Two plates close the ends of a vertical belt-driven slide. I want one design for both ends, though each end has its own jobs. That makes 600 a year.

Datum: the slide's centreline (y) and its rail seat (z). The bed is 106 wide, its back at z -6; lips at y ±51 to ±53 rise to z 15.

- Bed: M4 into its end at y ±47, z -1.5.
- Front cover, lying on z 25: M3 at y ±24.
- Buffers inside, both ends: M4 studs, 6 long, at y ±34, z 21.
- Lower end: two M4 belt tension screws pass through at y ±20, z 7.5. Their heads press on the outside with 130 N each.
- Upper end: a cable bracket on the outside, M4 at y ±34, z 8.

Indoors, with hands nearby.

Both ends' hole patterns fit on one plate without meeting, so each plate carries all of them and can't be fitted at the wrong end. It is milled from 6061-T6 in two set-ups; the holes in its edge follow in a jig.

The outline covers bed and cover: 106 mm wide, from z -6 to 25, with 1 mm corners.

Thickness is 8 mm. The cover's M3 screws enter the plate's edge, and at mid-thickness they have 2.5 mm of metal on each side. The buffers' 6 mm studs also find full thread. For the belt's pull it is ample: even if the plate rested on the bed's lips alone, 32 mm outside the screws, 130 x 32 = 4,160 N mm would act on 26.5 x 8 mm at the screw hole, or 15 MPa.

The bed screws sit in 4 mm deep counterbores, so their heads can't catch a hand. The tension screws have 4.5 mm clearance holes, because their thread is in the part they pull.

The model, in build123d:

```python
"""Z end plate. The lower one takes the tension screws, the upper one the chain bracket."""

from build123d import *

UP = (0, 0, 1)
RIGHT = (1, 0, 0)
LEFT = (-1, 0, 0)
BACK = (0, 1, 0)


def both(size):
    return (-size, size)


def grid(xs, ys, zs):
    """Every point that the given coordinates make; each is a number or several."""
    xs, ys, zs = (v if hasattr(v, "__iter__") else (v,) for v in (xs, ys, zs))
    return [(x, y, z) for x in xs for y in ys for z in zs]


def shifted(points, x=0, y=0, z=0):
    return [(a + x, b + y, c + z) for a, b, c in points]


PITCH = {3: 0.5, 4: 0.7, 5: 0.8, 6: 1, 8: 1.25}
TAP_DRILL = {3: 2.5, 4: 3.3, 5: 4.2, 6: 5, 8: 6.8}
CLEAR = {3: 3.4, 4: 4.5, 5: 5.5, 6: 6.6, 8: 9}
COUNTERBORE = {3: 6.2, 4: 7.5, 5: 9.5}
RAIL_Y = 34
BUFFER_Z = 21
BED_T = 6
PULL_Y = 20
PULL_Z = 7.5
ARM_TOP = 35
COVER_Z = 25
COVER_SCREW_Y = 24
END_T = 8
COLUMN_Y = 500
X_SEAT = COLUMN_Y + COVER_Z
Z_SEAT = X_SEAT - ARM_TOP - BED_T
Z_HALF = 53
Z_END_SCREWS = grid(0, both(47), -1.5)
TONGUE_SCREWS = grid(both(34), 476, 0)


def aim(point, normal, x_dir=None):
    return Plane(origin=point, x_dir=x_dir or (BACK if normal[0] else RIGHT), z_dir=normal).location


def boss(points, normal, d, high, mode=Mode.ADD):
    """Cylinders that rise from the points along the normal, or sink if high is negative."""
    with Locations(*[aim(p, normal) * Pos(0, 0, high / 2) for p in points]):
        Cylinder(d / 2, abs(high), mode=mode)


def drilled(points, normal, d, deep):
    boss(points, normal, d, -deep, Mode.SUBTRACT)


def tapped(points, normal, m, deep):
    """A blind thread, drilled three pitches deeper."""
    drilled(points, normal, m, deep)
    drilled(points, normal, TAP_DRILL[m], deep + 3 * PITCH[m])


def counterbored(points, normal, m, deep):
    with Locations(*[aim(p, normal) for p in points]):
        for d, high in ((CLEAR[m], deep), (COUNTERBORE[m], m)):
            Cylinder(d / 2, high, align=(Align.CENTER, Align.CENTER, Align.MAX), mode=Mode.SUBTRACT)


def outline(points):
    """A polygon; a point's third number is the radius of its corner."""
    with BuildSketch() as sketch:
        Polygon(*[p[:2] for p in points], align=None)
        for x, y, *radius in points:
            if radius and radius[0]:
                fillet(sketch.vertices().sort_by_distance((x, y, 0))[0], radius[0])
    return sketch.sketch


def oblong(x, y, radius=0):
    return outline([(x[0], y[0], radius), (x[1], y[0], radius), (x[1], y[1], radius), (x[0], y[1], radius)])


def prism(sketch, start, end, plane=Plane.XY, mode=Mode.ADD):
    extrude(plane.offset(start) * sketch, end - start, dir=plane.z_dir, mode=mode)


with BuildPart() as part:
    prism(oblong(both(Z_HALF), (-BED_T, COVER_Z), 1), -END_T, 0, Plane.YZ)
    counterbored(shifted(Z_END_SCREWS, -END_T), LEFT, 4, END_T)
    drilled(grid(-END_T, both(PULL_Y), PULL_Z), LEFT, CLEAR[4], END_T)
    drilled([(-END_T, x, Z_SEAT - y) for x, y, _ in TONGUE_SCREWS], LEFT, 4, END_T)
    drilled(grid(0, both(RAIL_Y), BUFFER_Z), RIGHT, 4, END_T)
    tapped(grid(-END_T / 2, both(COVER_SCREW_Y), COVER_Z), UP, 3, 8)

result = part.part
```
